- Ends the swivel of a drive unit at 90° either way, to protect the cables in its hollow shaft.
- Datum: swivel axis, top of the shaft's 70 mm flange; y rearward with the drive straight ahead.
- The piece turns with the shaft, which is 36 mm thick above the flange. Four M6 countersunk screws on a 54 mm circle, at 45° to x and y, go down through it into the drive.
- Fixed buffer: polyurethane, 30 mm diameter, centre at x 0, y 78, from z −3 to 13.
- A fixed bearing housing begins at z 12.
- Load: both wheels driving against the stop give 52 N m.
- 200 a year, dry, indoors.

52 N m at the buffer's 78 mm radius is about 670 N. A flat piece of S235 can take that, and 8 mm of thickness leaves 4 mm under the housing with the screw heads sunk flush.

One straight edge serves both ends. It lies 15 mm in front of the axis, the same as the buffer's radius, so after a quarter turn either way it meets the buffer's side. The arm reaches x ±90, 12 mm past the buffer's centre.

Where it leaves the 76 mm hub, the arm is about 24.6 mm deep. The force acts 40 mm further out: 26.8 N m over 807 mm³ is 33 MPa.

The hub's 36.3 mm hole slips over the shaft. The laser cuts the outline, the screw holes are countersunk afterwards, and the piece is tumbled and zinc plated.

The model, in build123d:

```python
"""Stop arm. Its shoulders meet the buffer at full lock, with about 670 N from the wheels."""

from math import cos, radians, sin
from build123d import *

CLEAR = {3: 3.4, 4: 4.5, 5: 5.5, 6: 6.6, 8: 9, 10: 11, 12: 13.5}
SINK = 2.24  # ISO 10642 head, in thread diameters
SWIVEL_PCD = 54
BUFFER_D = 30
STOP_ARM = 8
STOP_ARM_X = 90
UP = (Align.CENTER, Align.CENTER, Align.MIN)


def outline(*corners):
    """A flat shape through corners (u, v), or (u, v, radius) where they are rounded."""
    face = Face(Wire.make_polygon([c[:2] for c in corners]))
    for u, v, radius in (c for c in corners if len(c) == 3):
        face = face.fillet_2d(radius, [face.vertices().sort_by_distance((u, v, 0))[0]])
    return face if face.normal_at().Z > 0 else -face


def symmetric(*corners):
    """Corners on the side of +u, followed by their mirror images."""
    return [*corners, *[(-c[0], *c[1:]) for c in corners[::-1] if c[0]]]


def ring(pcd, start=45):
    """Four places on a pitch circle."""
    return [(pcd / 2 * cos(radians(start + 90 * k)), pcd / 2 * sin(radians(start + 90 * k))) for k in range(4)]


def sunk_hole(d, depth, hole=None, deeper=0):
    """A clearance hole with the seat of an ISO 10642 head."""
    CounterSinkHole((hole or CLEAR[d]) / 2, SINK * d / 2 + deeper, depth, 90)


with BuildPart() as arm:
    extrude(outline(*symmetric((20, -44, 20), (STOP_ARM_X, -BUFFER_D / 2 - 12, 4), (STOP_ARM_X, -BUFFER_D / 2, 3))), amount=STOP_ARM)
    Cylinder(SWIVEL_PCD / 2 + 11, STOP_ARM, align=UP)
    Hole(36.3 / 2)
    with Locations([(x, y, STOP_ARM) for x, y in ring(SWIVEL_PCD)]):
        sunk_hole(6, STOP_ARM)

result = arm.part
```
